A spring in a swinging housing balances a robot's arm. This rod links the spring's seat to the eye that pulls on the arm. Distances run back from the eye's shoulder face.

- The eye has an M24 thread, 35 mm deep, in that face.
- The spring seat has an M24 thread right through its 57 mm length. Its front face lies 682 mm back.
- A cover comes within 4 mm of the seat's rear face, so nothing may stick out there.
- While the eye's pin is fitted or drawn, an M16 jack screw in the cover pushes on the middle of the rod's rear end and holds the spring, with some 13 kN. In service it is backed off.
- The rod slides about 200 mm through a plain bush of 40.08 mm bore and a wiper for a 40 mm rod. They work between 26 and 310 mm back.
- The pull varies between 12 and 34.2 kN with every arm movement.
- Both threads are locked at assembly. Paper dust is present.
- Quantity: 600 a year.

In service the rod only pulls, and the jack screw's push goes through the rear thread straight into the seat, so buckling plays no part; the threads and their undercuts carry the risk. The bush and wiper fix the body at 40 mm, where the stress is just 27 MPa. The weakest sections are the 19.5 mm undercuts next to the two shoulders: 34,200 N over 299 mm² gives 114 MPa. The changing pull swings this by 37 MPa either way. With sharp inner corners the notch effect would have no bound, and a crack could start there, so all four corners of the undercuts have a radius of 1 mm. That keeps the notch effect to about 2.5 times, or 93 MPa either way, for which tempered 42CrMo4 leaves room. At each shoulder the radius runs out at 21.5 mm, wider than the 20.8 mm core of an M24 hole, so the holes in the seat and the eye need their usual countersink to 24 mm or more.

The body is 682 mm long between shoulders, and both neighbours are screwed hard against these. At the rear, 51 mm of thread and a 6 mm undercut equal the seat's 57 mm, so the end lies flush and stays clear of the cover. At the eye, 30 mm in all goes into the 35 mm hole, so the shoulder seats before the thread bottoms.

It starts as ground bar, is turned and threaded at both ends, and is hard-chromed on the body alone, so that the wiper and bush run on a hard, smooth face. The threads and undercuts are masked: chrome would jam the threads, and its fine cracks would weaken the undercuts.

The model, in FreeCAD:

```python
"""Balancer rod. z runs from its rear end, in the spring seat, toward the eye, whose shoulder face lies at z = 739."""

import FreeCAD as App
import Part
from FreeCAD import Vector

LEAD_IN = 0.5


def rims(solid, d):
    """The circular edges of that diameter."""
    return [e for e in solid.Edges if isinstance(e.Curve, Part.Circle) and abs(e.Curve.Radius - d / 2) < 0.01]


ROD_D = 40
ROD_THREAD = 24
ROD_END = 30
UNDERCUT_R = 1  # rounds the inner corners of both undercuts, where a crack could start
SPRING_D = 260
SPRING_WIRE = 33
SEAT_T, PILOT = 22, (SPRING_D - 2 * SPRING_WIRE - 3, SPRING_WIRE + 2)
ROD = [(ROD_THREAD, SEAT_T + PILOT[1] - 6), (19.5, 6), (ROD_D, 682), (19.5, 6), (ROD_THREAD, ROD_END - 6)]  # the seat stays clear of the cover at dead centre

steps, z = [], 0
for d, length in ROD:
    steps.append(Part.makeCylinder(d / 2, length, Vector(0, 0, z)))
    z += length

piece = steps[0].multiFuse(steps[1:]).removeSplitter().Solids[0]
piece = piece.makeChamfer(LEAD_IN, rims(piece, ROD_THREAD) + rims(piece, ROD_D))
piece = piece.makeFillet(UNDERCUT_R, rims(piece, ROD[1][0]))

result = piece
Part.show(result)
```
